Body and cylinder of a three-jaw pneumatic gripper; 1,200 a year, dry factory. Millimetres; heights from the jaw faces, radii from the axis.
- Jaws at 90, 210, 330°: T-feet 22.9 wide, heights 9 to 19.8; necks 14 wide; 8 travel; up to 76 N m each.
- Wedge: three arms 9.6 wide, 48 across, top at 21; shank 14.94, stroke 11.5.
- Piston: bore 55, lowest face 23.5; its inner face must stop at height 30.
- Rear cap: joint at 43.8; on a 70 circle, M4 every 60° from 0°, 3 mm pins at 45 and 135°.
- Front cover: 33.2 across, back at 3.2.
- Robot adapter, same circle: M6 from the front or M8 from the rear at 30, 150, 270°; 5 H7 dowels at 15 and 165°.
- Switches: 8 mm barrels at radius 40.5 over the jaws at 210 and 330°, in brackets on flats at radius 34; they sense cams on these jaws, 6 wide, tops at 20.9. At 90°, two 4 mm magnetic switches sense the piston, in slots that run on through the cap.
- Air: two M5 side ports, 8 bar.

Guide and cylinder share one piece, so the shank bore, cylinder and slots stay true to each other. It is 7075-T6, turned and milled, with the bores finished last, then hard anodised so that steel jaws can slide on it.

The T-slots are 23 mm wide at the foot and 14.5 mm at the neck. That leaves the neck 0.25 mm clear a side, and only the foot guides. The lips in front of the feet are 8 mm thick, and 5.8 mm under the front cover, to carry the tipping moment.

The cylinder floor is at 23.2, 0.3 mm below the piston's lowest face and 2.0 mm above the wells for the wedge's arms. A boss rises from it to 30. It lengthens the shank bore, holds the seal groove and stops the piston.

The adapter holes are tapped M8 on a 6.8 mm core, so M6 screws pass through. They leave 3.5 mm of wall to the bore. Scallops 11 mm wide make room for the M6 heads. Windows of 6.5 mm let the switches see into the slots.

The model, in FreeCAD:

```python
"""Housing."""

import FreeCAD as App
import Part
from FreeCAD import Vector
from math import asin, atan2, cos, degrees, radians, sin, sqrt, tan

JAW_ANGLES = (90, 210, 330)
FLAT_ANGLES = (270, 30, 150)
FACE_Z, LEDGE_Z, FLANGE_Z, SEAM_Z = 1, 16.8, 23.8, 43.8
EDGE = 0.3  # edge break
LEAD = 0.5  # lead-in chamfer
FINE_EDGE = 0.2  # edge break beside a seal, a thread or a film
TAP_DRILL = {2: 1.6, 2.5: 2.05, 3: 2.5, 4: 3.3, 5: 4.2, 6: 5, 8: 6.8}
BODY_D, BARREL_D = 95, 81
FLAT_R, FLANGE_FLAT_R, FLAT_BLEND = 36.2, 40.5, 3
BEVEL_W, BEVEL_ANGLE = 2, 30
SCALLOP_D, SCALLOP_BLEND = 11, 0.7  # round each mounting hole, for the head of an ISO 4762 M6
POCKET_W, POCKET_R, POCKET_CORNER = 25.4, 34, 2.6
SEAT_R, SEAT_D, SEAT_DEPTH = 22, 9, 5  # seats for a sprung pressure piece
SEAT_STEP_D, SEAT_STEP_DEPTH = 6, 7.5
PLATE_AT, PLATE_L, PLATE_W = (-16.3, -27.7), 20.6, 5.4
FILM_RECESS = 0.3
BOLT_R, MOUNT_M = 35, 8
MOUNT_THREAD = 16
DOWEL_D = 5
DOWEL_ANGLES = (15, 165)
DOWEL_DEPTH = 6
PILOT_UNDER, PILOT_PAST = 0.2, 0.7  # a reamed hole is drilled so much smaller and deeper
NECK_W, FOOT_W, SHOULDER_Z, SLOT_Z = 14.5, 23, 9, 19.8
GROOVE_W, GROOVE_Z = 7, 21.2
STEP_W, STEP_DEPTH = 10, 0.3  # the floor is relieved beside the cam groove
WELL_W, WELL_R, WELL_CORNER = 12, 27, 3.2  # room for the wedge's arms
BORE_D = 55
SHANK_D = 15
FLOOR_Z, BOSS_D, BOSS_Z = 23.2, 24, 30
BORE_LEAD, BORE_LEAD_ANGLE = 1.6, 20  # its mouth is 0.6 wider than the fitted X-ring
MOUTH_D = BORE_D + 2 * BORE_LEAD * tan(radians(BORE_LEAD_ANGLE))
SHANK_GROOVE_D = 18.4
SHANK_GROOVE_W = 2.6
SHANK_SEAL_Z = 27.8
PORT_A, PORT_B, PORT_Z, PORT_M = 285, 255, 38, 5
SPOT_D, SPOT_R, SPOT_WALL = 8.8, 39.9, 0.15
PORT_THREAD, PORT_DEPTH = 6.5, 8  # 4.5 of full thread for the stud of an M5 fitting
PURGE_Z, PURGE_M, PURGE_SINK = 10.8, 3, 3.5
PURGE_THREAD, PURGE_END_R = 5.5, 11
FEED_R = 34
FEED_D = 3
FEED_END_Z = 12.5
SLANT_A, SLANT_A_D, SCOOP_D, SCOOP_DEPTH, SCOOP_Z = 30, 2.5, 16, 0.5, 42
SLANT_B, SUMP_D, SUMP_R = 45, 5.6, 24.2
SENSOR_R = 40.5
WINDOW_D = 6.5
SENSOR_SEAT_D, SENSOR_SEAT_Z = 8.3, 21.7  # a switch pushed home stands 0.8 off its cam
REED_D, REED_R, REED_Y, REED_SLOT, REED_END_Z = 4.2, 31.6, 8.8, 3, 26
BRACKET_Z = 32.5
BRACKET_M = 3
BRACKET_Y = 6.3
BRACKET_PITCH = 7.6
BRACKET_SCREWS = ((BRACKET_Y, BRACKET_PITCH / 2), (BRACKET_Y, -BRACKET_PITCH / 2), (-BRACKET_Y, 0))
BRACKET_SIDES = ((210, 1), (330, -1))  # the right-hand bracket is the same piece turned over
BRACKET_THREAD = 5.25
BRACKET_HOLE = 6
CAP_M = 4
CAP_THREAD = 9
CAP_HOLE = 11
CAP_SCREW_ANGLES = range(0, 360, 60)
PIN_D = 3
PIN_ANGLES = (45, 135)
PIN_DEPTH = 5
COVER_SEAT_D = 33.8
COVER_Z = 0.7
COVER_T = 2.5
COVER_M = 2.5
COVER_SCREW_R = 11
FAR = 60  # cuts run out this far
ORIGIN, X, Y, Z = Vector(0, 0, 0), Vector(1, 0, 0), Vector(0, 1, 0), Vector(0, 0, 1)


def polar(r, angle, y=0):
    """The point r out along a direction and y to the left of it."""
    a = radians(angle)
    return r * cos(a) - y * sin(a), r * sin(a) + y * cos(a)


def spoke(angle, r, y=0, z=0):
    return App.Placement(ORIGIN, App.Rotation(Z, angle)) * App.Placement(Vector(r, y, z), App.Rotation())


def from_rear(angles, r, z):
    return [spoke(a, r, 0, z) for a in angles]


def from_front(angles, r, z):
    return [place * App.Placement(ORIGIN, App.Rotation(X, 180)) for place in from_rear(angles, r, z)]


def from_side(angle, r, y, z):
    return spoke(angle, r, y, z) * App.Placement(ORIGIN, App.Rotation(Y, 90))


def placed(shape, places):
    """A copy of the shape at each of the places."""
    return [shape.transformed(place.toMatrix()) for place in places]


def cut(shape, tools):
    for tool in tools:
        shape = shape.cut(tool)
    return shape.removeSplitter()


def rim_r(width):
    """How far out the walls of a slot of this width meet the rim."""
    return sqrt(BODY_D ** 2 - width ** 2) / 2


def slant_drillings():
    """Diameter, mouth, direction and depth of the two drillings that fall outward from the cylinder to the feeds."""
    for d, angle, r, z, slant in ((SLANT_A_D, PORT_A, BORE_D / 2 + SCOOP_DEPTH, SCOOP_Z, SLANT_A), (FEED_D, PORT_B, SUMP_R + SUMP_D / 4, FLOOR_Z - SUMP_D / 4, SLANT_B)):
        s = radians(slant)
        yield d, Vector(*polar(r, angle), z), Vector(*polar(cos(s), angle), -sin(s)), (FEED_R - r) / cos(s)


def hole(d, depth, mouth=0):
    """A hole down from the origin, chamfered to the diameter mouth."""
    tool = Part.makeCylinder(d / 2, depth, Vector(0, 0, -depth))
    if mouth:
        sink = (mouth - d) / 2
        tool = tool.fuse(Part.makeCone(d / 2, mouth / 2, sink, Vector(0, 0, -sink)))
    return tool


def tapped(m, thread, depth, mouth=0):
    return hole(m, thread, mouth).fuse(hole(TAP_DRILL[m], depth))


def reamed(d, depth):
    return hole(d, depth, d + 2 * EDGE).fuse(hole(d - PILOT_UNDER, depth + PILOT_PAST))


def polygon(points):
    return Part.Face(Part.makePolygon(points + points[:1]))


def turned(points):
    """The half section through (radius, z) points."""
    return polygon([Vector(r, 0, z) for r, z in points])


def line(a, b):
    return Part.LineSegment(Vector(*a, 0), Vector(*b, 0)).toShape()


def arc(a, b, c):
    return Part.Arc(Vector(*a, 0), Vector(*b, 0), Vector(*c, 0)).toShape()


def flatted(d, flat_r, angles, blend, scalloped=False):
    """A disc with a flat at each of the angles, and a scallop in each flat if wanted."""
    r = d / 2
    x = flat_r - blend
    y = sqrt((r - blend) ** 2 - x ** 2)
    turn = atan2(y, x)
    w, b = SCALLOP_D / 2, SCALLOP_BLEND
    k = b * (1 - sqrt(0.5))
    sides = []
    for s in (-1, 1):
        side = [arc((r * cos(turn), s * r * sin(turn)),
                    (x + blend * cos(turn / 2), s * (y + blend * sin(turn / 2))), (flat_r, s * y))]
        if scalloped:
            side += [line((flat_r, s * y), (flat_r, s * (w + b))),
                     arc((flat_r, s * (w + b)), (flat_r - k, s * (w + k)), (flat_r - b, s * w)),
                     line((flat_r - b, s * w), (BOLT_R, s * w))]
        sides.append(side)
    if scalloped:
        middle = arc((BOLT_R, -w), (BOLT_R - w, 0), (BOLT_R, w))
    else:
        middle = line((flat_r, -y), (flat_r, y))
    rim = arc(polar(r, degrees(turn)), polar(r, 60), polar(r, 120 - degrees(turn)))
    edges = sides[0] + [middle] + sides[1][::-1] + [rim]
    return Part.Face(Part.Wire([e.rotated(ORIGIN, Z, a) for a in angles for e in edges]))


def guide_outline():
    return flatted(BODY_D, FLAT_R, FLAT_ANGLES, FLAT_BLEND, scalloped=True)


def rounded_box(length, width, height, corner, x, z):
    """A box outward from x and up from z, with rounded upright edges."""
    box = Part.makeBox(length, width, height, Vector(x, -width / 2, z))
    upright = [e for e in box.Edges if abs(e.Vertexes[0].Z - e.Vertexes[1].Z) > 1e-3]
    return box.makeFillet(corner, upright)


def pockets(angles):
    """The cylinder section is cut back behind the jaws."""
    pocket = rounded_box(FAR, POCKET_W, FAR, POCKET_CORNER, POCKET_R, FLANGE_Z)
    return [pocket.rotated(ORIGIN, Z, a) for a in angles]


def slot(length, width, height):
    """A slot along x, its length taken between the centres of its ends."""
    h, r = length / 2, width / 2
    outline = Part.Wire([line((-h, -r), (h, -r)), arc((h, -r), (h + r, 0), (h, r)),
                         line((h, r), (-h, r)), arc((-h, r), (-h - r, 0), (-h, -r))])
    return Part.Face(outline).extrude(Vector(0, 0, height))


def c_slots():
    """The two slots for magnetic switches, in housing and cap alike."""
    slots = []
    for y in (-REED_Y, REED_Y):
        slots += placed(Part.makeCylinder(REED_D / 2, FAR), [spoke(JAW_ANGLES[0], REED_R, y, FLANGE_Z)])
        slots += placed(slot(FAR, REED_SLOT, POCKET_R - REED_R), [from_side(JAW_ANGLES[0], REED_R, y, REED_END_Z + FAR / 2)])
    return slots


body, barrel, bore, shank = BODY_D / 2, BARREL_D / 2, BORE_D / 2, SHANK_D / 2
groove_z = SHANK_SEAL_Z - SHANK_GROOVE_W / 2, SHANK_SEAL_Z + SHANK_GROOVE_W / 2
cover_floor = COVER_Z + COVER_T

# Turned body: cover seat, shank bore with its seal groove, floor boss and cylinder
housing = turned([
    (COVER_SEAT_D / 2, FACE_Z + EDGE), (COVER_SEAT_D / 2 + EDGE, FACE_Z), (body - LEAD, FACE_Z), (body, FACE_Z + LEAD), (body, FLANGE_Z - EDGE), (body - EDGE, FLANGE_Z),
    (barrel, FLANGE_Z), (barrel, SEAM_Z - EDGE), (barrel - EDGE, SEAM_Z), (MOUTH_D / 2, SEAM_Z), (bore, SEAM_Z - BORE_LEAD),
    (bore, FLOOR_Z), (BOSS_D / 2, FLOOR_Z), (BOSS_D / 2, BOSS_Z), (shank + EDGE, BOSS_Z), (shank, BOSS_Z - EDGE),
    (shank, groove_z[1]), (SHANK_GROOVE_D / 2, groove_z[1]), (SHANK_GROOVE_D / 2, groove_z[0]), (shank, groove_z[0]),
    (shank, cover_floor), (COVER_SEAT_D / 2, cover_floor)]).revolve(ORIGIN, Z, 360)

# Flats with their scallops, and the flange behind them
for outline, top in ((guide_outline(), LEDGE_Z), (flatted(BODY_D, FLANGE_FLAT_R, FLAT_ANGLES, FLAT_BLEND), FLANGE_Z)):
    housing = cut(housing, [Part.makeCylinder(FAR, top).cut(outline.extrude(Vector(0, 0, top)))])
bevels = []
for angle in FLAT_ANGLES:
    for points in (
            [(FLAT_R - BEVEL_W, FACE_Z), (FLAT_R + BEVEL_W, FACE_Z), (FLAT_R + BEVEL_W, FACE_Z + 2 * BEVEL_W * tan(radians(BEVEL_ANGLE)))],
            [(FLANGE_FLAT_R - EDGE, LEDGE_Z), (FLANGE_FLAT_R + EDGE, LEDGE_Z), (FLANGE_FLAT_R + EDGE, LEDGE_Z + 2 * EDGE)]):
        bevel = polygon([Vector(x, -FAR, z) for x, z in points]).extrude(Vector(0, 2 * FAR, 0))
        bevels.append(bevel.rotated(ORIGIN, Z, angle))
housing = cut(housing, bevels)
housing = housing.makeChamfer(EDGE, [
    e for e in housing.Edges
    if FACE_Z + LEAD < round(max(v.Z for v in e.Vertexes), 2) < FACE_Z + BEVEL_W])  # the edge break runs on round the bevels
housing = cut(housing, placed(hole(SCALLOP_D - 2 * EDGE, EDGE, SCALLOP_D + 2 * EDGE), from_front(FLAT_ANGLES, BOLT_R, FACE_Z)))

# T-slots with the cam groove, meeting in the middle
half_slot = [(NECK_W / 2 + EDGE, FACE_Z), (NECK_W / 2, FACE_Z + EDGE), (NECK_W / 2, SHOULDER_Z), (FOOT_W / 2, SHOULDER_Z),
             (FOOT_W / 2, SLOT_Z), (STEP_W / 2, SLOT_Z), (STEP_W / 2, SLOT_Z + STEP_DEPTH), (GROOVE_W / 2, SLOT_Z + STEP_DEPTH),
             (GROOVE_W / 2, GROOVE_Z)]
t_slot = polygon([Vector(0, y, z) for y, z in half_slot] + [Vector(0, -y, z) for y, z in reversed(half_slot)]).extrude(Vector(FAR, 0, 0))
for angle in JAW_ANGLES:
    tools = [t_slot.rotated(ORIGIN, Z, angle)]
    for width, z0, z1 in ((NECK_W, FACE_Z, SHOULDER_Z), (FOOT_W, SHOULDER_Z, SLOT_Z)):  # lead-in at the rim
        lead = polygon([Vector(rim_r(width) - LEAD, -width / 2, z0), Vector(rim_r(width) + LEAD, -width / 2 - 2 * LEAD, z0),
                        Vector(rim_r(width) + LEAD, width / 2 + 2 * LEAD, z0), Vector(rim_r(width) - LEAD, width / 2, z0)])
        tools.append(lead.extrude(Vector(0, 0, z1 - z0)).rotated(ORIGIN, Z, angle))
    for width, z, way in ((FOOT_W, SHOULDER_Z, -1), (FOOT_W, SLOT_Z, 1), (GROOVE_W, GROOVE_Z, 1)):  # edge breaks across the mouth
        half = degrees(asin(width / BODY_D))
        edge = turned([(body - 2 * EDGE, z - way * EDGE), (body + EDGE, z - way * EDGE), (body + EDGE, z + 2 * way * EDGE)])
        tools.append(edge.rotated(ORIGIN, Z, angle - half).revolve(ORIGIN, Z, 2 * half))
    housing = cut(housing, tools)
well = rounded_box(WELL_R, WELL_W, GROOVE_Z - SLOT_Z, WELL_CORNER, 0, SLOT_Z)
housing = cut(housing, [Part.makeCylinder(shank + LEAD, GROOVE_Z - SLOT_Z, Vector(0, 0, SLOT_Z))]
              + [well.rotated(ORIGIN, Z, a) for a in JAW_ANGLES])
housing = cut(housing, placed(hole(SHANK_D, EDGE, SHANK_D + 2 * EDGE), from_front([0], 0, GROOVE_Z)))

# Front face: stepped seats, cover screws, name plate
seat = hole(SEAT_D, SEAT_DEPTH, SEAT_D + 2 * EDGE).fuse(hole(SEAT_STEP_D, SEAT_STEP_DEPTH))
housing = cut(housing, placed(seat, from_front(FLAT_ANGLES, SEAT_R, FACE_Z))
              + placed(hole(COVER_M, SHOULDER_Z - cover_floor), from_front(FLAT_ANGLES, COVER_SCREW_R, cover_floor)))
housing = cut(housing, [slot(PLATE_L - PLATE_W, PLATE_W, FILM_RECESS).translated(Vector(*PLATE_AT, FACE_Z))])
housing = housing.makeChamfer(FINE_EDGE, [
    e for e in housing.Edges
    if all(abs(v.Z - FACE_Z) < 1e-3 and abs(v.X - PLATE_AT[0]) < PLATE_L / 2 + 1e-3
           and abs(v.Y - PLATE_AT[1]) < PLATE_W / 2 + 1e-3 for v in e.Vertexes)])

# Pockets behind the jaws, sensor windows and bracket screws
housing = cut(housing, pockets(JAW_ANGLES))
for angle, side in BRACKET_SIDES:
    window = hole(SENSOR_SEAT_D, FLANGE_Z - SENSOR_SEAT_Z).fuse(hole(WINDOW_D, FLANGE_Z - GROOVE_Z))
    housing = cut(housing, placed(window, from_rear([angle], SENSOR_R, FLANGE_Z))
                  + placed(tapped(BRACKET_M, BRACKET_THREAD, BRACKET_HOLE),
                           [from_side(angle, POCKET_R, side * y, BRACKET_Z + z) for y, z in BRACKET_SCREWS]))
housing = cut(housing, c_slots())

# Mounting holes, dowels, cap screws and the cap's pins
housing = cut(housing, placed(tapped(MOUNT_M, MOUNT_THREAD, SEAM_Z - LEDGE_Z), from_rear(FLAT_ANGLES, BOLT_R, SEAM_Z)))
housing = cut(housing, placed(hole(TAP_DRILL[MOUNT_M], EDGE, TAP_DRILL[MOUNT_M] + 2 * EDGE), from_front(FLAT_ANGLES, BOLT_R, LEDGE_Z)))
housing = cut(housing, placed(tapped(CAP_M, CAP_THREAD, CAP_HOLE), from_rear(CAP_SCREW_ANGLES, BOLT_R, SEAM_Z)))
housing = cut(housing, placed(reamed(DOWEL_D, DOWEL_DEPTH), from_rear(DOWEL_ANGLES, BOLT_R, SEAM_Z)))
housing = cut(housing, placed(reamed(PIN_D, PIN_DEPTH), from_rear(PIN_ANGLES, BOLT_R, SEAM_Z)))

# Air: side ports, axial feeds, slanted drillings to both ends of the bore, purge
for angle, feed_end in ((PORT_A, PORT_Z), (PORT_B, FEED_END_Z)):
    housing = cut(housing, placed(hole(SPOT_D, SPOT_WALL + 1, SPOT_D + 2), [from_side(angle, SPOT_R + SPOT_WALL + 1, 0, PORT_Z)])
                  + placed(tapped(PORT_M, PORT_THREAD, PORT_DEPTH, PORT_M + FINE_EDGE), [from_side(angle, SPOT_R, 0, PORT_Z)])
                  + placed(hole(FEED_D, SEAM_Z - feed_end), from_rear([angle], FEED_R, SEAM_Z)))
scoop = Part.makeSphere(SCOOP_D / 2, ORIGIN, Z, -90, 0, 360).fuse(Part.makeCylinder(SCOOP_D / 2, SCOOP_D))
scoop = scoop.rotated(ORIGIN, Z, 180)
housing = cut(housing, placed(scoop, from_rear([PORT_A], bore + SCOOP_DEPTH - SCOOP_D / 2, SCOOP_Z)))
sump = Part.makeCone(0, SUMP_D / 2, SUMP_D / 2, Vector(0, 0, -SUMP_D / 2))
housing = cut(housing, placed(sump, from_rear([PORT_B], SUMP_R, FLOOR_Z)))
for d, mouth, way, depth in slant_drillings():
    housing = cut(housing, [Part.makeCylinder(d / 2, depth + d, mouth - way * d, way)])
purge_r = BOLT_R - SCALLOP_D / 2
purge = tapped(PURGE_M, PURGE_THREAD + LEAD, purge_r + LEAD - PURGE_END_R, PURGE_SINK + 2 * (LEAD - EDGE))
housing = cut(housing, placed(purge, [from_side(FLAT_ANGLES[0], purge_r + LEAD, 0, PURGE_Z)]))

result = housing
Part.show(result)
```
